- Shares air at 4.1 bar among the five air bearings of a floating robot.
- Place: under the floor plate, whose underside is 27 mm above the table. Stay at least 5 mm off the table.
- Datum: the middle between two M3 threads in the 5 mm floor plate. They are 32 mm apart, left to right.
- Behind the datum, 22.5 mm away, the head of an M3 socket screw stands under the floor plate, 5.5 mm across and 3 mm high.
- Six push-in fittings, all M5 with 3.5 mm of thread:
  - two for 6 mm tube to the arms, leaving left and right, with 10 mm hexagons;
  - four for 4 mm tube, one feed and three base bearings, leaving to the rear, with 8 mm hexagons.
- The fittings seal on gaskets under their hexagons.
- Indoors, dry filtered air. Two a year.

Six ports want one common bore, so this is a block of 6061 bar, 70 × 24 × 12 mm, sawn, faced at both ends and drilled.

The 4.2 mm bore runs the full length. Drilled from both ends, 36 mm each, it meets in the middle, and its mouths become the two arm ports, so there is nothing to plug. As 4.2 mm is also the core of M5, one drill serves every port.

Four ports enter from the rear face, 16 mm apart. That leaves almost 7 mm between the hexagons for a spanner. Their threads stop 8.8 mm deep, short of the bore.

The 12 mm height gives the 10 mm hexagons, 11.5 mm over their corners, a whole face to seal on, and leaves 15 mm above the table. The two 3.4 mm screw holes pass beside the bore with 3.7 mm of metal between. The rear face stops only 0.25 mm short of the screw head under the floor plate, so push the block forward while tightening its screws.

The model, in CadQuery:

```python
"""Manifold. The origin is the middle of its underside, 12 below the floor plate and 7.5 behind the middle between the two threads; +y is the rear."""

import cadquery as cq

PITCH = {2.5: 0.45, 3: 0.5, 4: 0.7, 5: 0.8}
CLEAR = {2.5: 2.9, 3: 3.4, 4: 4.5, 5: 5.5}
MANIFOLD_L, MANIFOLD_W, MANIFOLD_T, MANIFOLD_BORE = 70, 24, 12, 4.2
MANIFOLD_PORTS, MANIFOLD_SCREWS = (-24, -8, 8, 24), ((-16, -7.5), (16, -7.5))

block = cq.Workplane("XY").box(MANIFOLD_L, MANIFOLD_W, MANIFOLD_T, centered=(True, True, False))

# the bore runs from end to end, with a thread at each end
block = block.copyWorkplane(
    cq.Workplane("YZ", origin=(MANIFOLD_L / 2, 0, MANIFOLD_T / 2))
).hole(MANIFOLD_BORE)
for end in ("<X", ">X"):
    block = block.faces(end).workplane(centerOption="CenterOfBoundBox").hole(5, 6)

# threaded ports in the rear; a blind thread is drilled four pitches deeper
rear = cq.Workplane("XZ", origin=(0, MANIFOLD_W / 2, MANIFOLD_T / 2))
ports = [(x, 0) for x in MANIFOLD_PORTS]
for d, depth in ((5, 8.8), (round(5 - PITCH[5], 2), 8.8 + 4 * PITCH[5])):
    block = block.copyWorkplane(rear).pushPoints(ports).circle(d / 2).cutBlind(depth)

# screw holes
block = (
    block.copyWorkplane(cq.Workplane("XY", origin=(0, 0, MANIFOLD_T)))
    .pushPoints(MANIFOLD_SCREWS)
    .hole(CLEAR[3])
)

result = block
```
